A wafer dryer's front leans back 8°, and this post carries its left edge, seen from behind: both ends finish level, 1,820.5 mm apart in height, with rails of 25.4 mm square tube welded to its rear face and cross bars to its inner face. All positions run along its centre line from the foot: round bosses with a 9.9 mm spigot, 2.1 mm long, are welded on the front face at 39.3, 434.3, 500.3, 1,003.3, 1,059.3, 1,562.3 and 1,715.3 mm to take the front panels, and the polypropylene side is screwed to the outer face at 144.3, 987.3 and 1,546.3 mm. The side's M5 screws go in from inside the cabinet, through bushes with a 7 mm neck and a 15.9 mm flange that need 3 mm of travel each way along the post; plan for 150 a year, with only two welders and no time for jigs.

The lean sets the length: 1,820.5 / cos 8° = 1,838.4 mm along the centre line, with both ends sawn at 8° and parallel, so that they lie level. I use 25.4 mm square 304 tube, 2.1 mm thick, to match the rails.

Seven 10 mm holes go through the front wall only. Each takes a boss's 9.9 mm spigot, which is as long as the wall is thick. The drilled holes thus place the bosses, and the welder needs no jig for them.

For the plastic side, three pairs of holes lie in line across the tube. The 13 mm hole in the outer wall gives the 7 mm neck its 3 mm each way. The 17 mm hole in the inner wall lets the 15.9 mm flange and the screw through, and the flange then slides on the inside of the outer wall.

The rear face has no holes, which leaves it whole for the rails' welds.

CAD program (CadQuery, mm):

```python
"""Left front upright."""

from math import cos, radians, tan
import cadquery as cq

HEIGHT = 1940
LEG = 110
TILT = 8
COS = cos(radians(TILT))
TAN = tan(radians(TILT))
SHELL_T = 9.5
FRAME_H = HEIGHT - SHELL_T - LEG
PITCH = 559  # from chamber to chamber, along the front
AXIS_S = (781, 781 + PITCH)  # the rotors' axes, up the front from its foot
FRONT_Z = 16  # face of the front panels over the faceplates
TUBE, TUBE_WALL, TUBE_R = 25.4, 2.1, 3.2
POST_FACE = -12  # front uprights, behind the faceplates
BOSS_HOLE = 10  # in the uprights, for the bosses' spigots
CHAMBER_SCREW_Y, KICK_SCREW_S, CONTROL_SCREW_Y = (-275, 228), (45, 440), 381
BOSS_S = (*KICK_SCREW_S, *[s + y for s in AXIS_S for y in CHAMBER_SCREW_Y], AXIS_S[1] + CONTROL_SCREW_Y)
SHELL_SCREW_S = (150, AXIS_S[0] + 212, AXIS_S[1] + 212)
FLOAT_HOLE = 13
HEAD_HOLE = 17


def square_bar(length, width, r):
    """Bar along z with rounded corners, a tube's width too long at each end."""
    return (
        cq.Workplane("XY", origin=(0, 0, -TUBE))
        .rect(width, width)
        .extrude(length + 2 * TUBE)
        .edges("|Z")
        .fillet(r)
    )


POST_BACK = FRONT_Z - POST_FACE + TUBE / 2  # middle of a front upright, behind the front
length = FRAME_H / COS

# Frame tube along z, its ends mitred about x
mitred = (
    cq.Workplane("YZ")
    .polyline([
        (-TUBE, TUBE * TAN),
        (TUBE, -TUBE * TAN),
        (TUBE, length - TUBE * TAN),
        (-TUBE, length + TUBE * TAN),
    ])
    .close()
    .extrude(TUBE, both=True)
)
post = (
    square_bar(length, TUBE, TUBE_R)
    .cut(square_bar(length, TUBE - 2 * TUBE_WALL, TUBE_R - TUBE_WALL))
    .intersect(mitred)
)

# The bush's flange passes the inner wall and slides on the outer one.
shell_screws = [(0, s - POST_BACK * TAN) for s in SHELL_SCREW_S]
float_holes = cq.Workplane("YZ").pushPoints(shell_screws).circle(FLOAT_HOLE / 2).extrude(-TUBE)
head_holes = cq.Workplane("YZ").pushPoints(shell_screws).circle(HEAD_HOLE / 2).extrude(TUBE)

bosses = [(0, s - POST_BACK * TAN) for s in BOSS_S]
boss_holes = cq.Workplane("XZ").pushPoints(bosses).circle(BOSS_HOLE / 2).extrude(-TUBE)

result = post.cut(float_holes).cut(head_holes).cut(boss_holes)
```
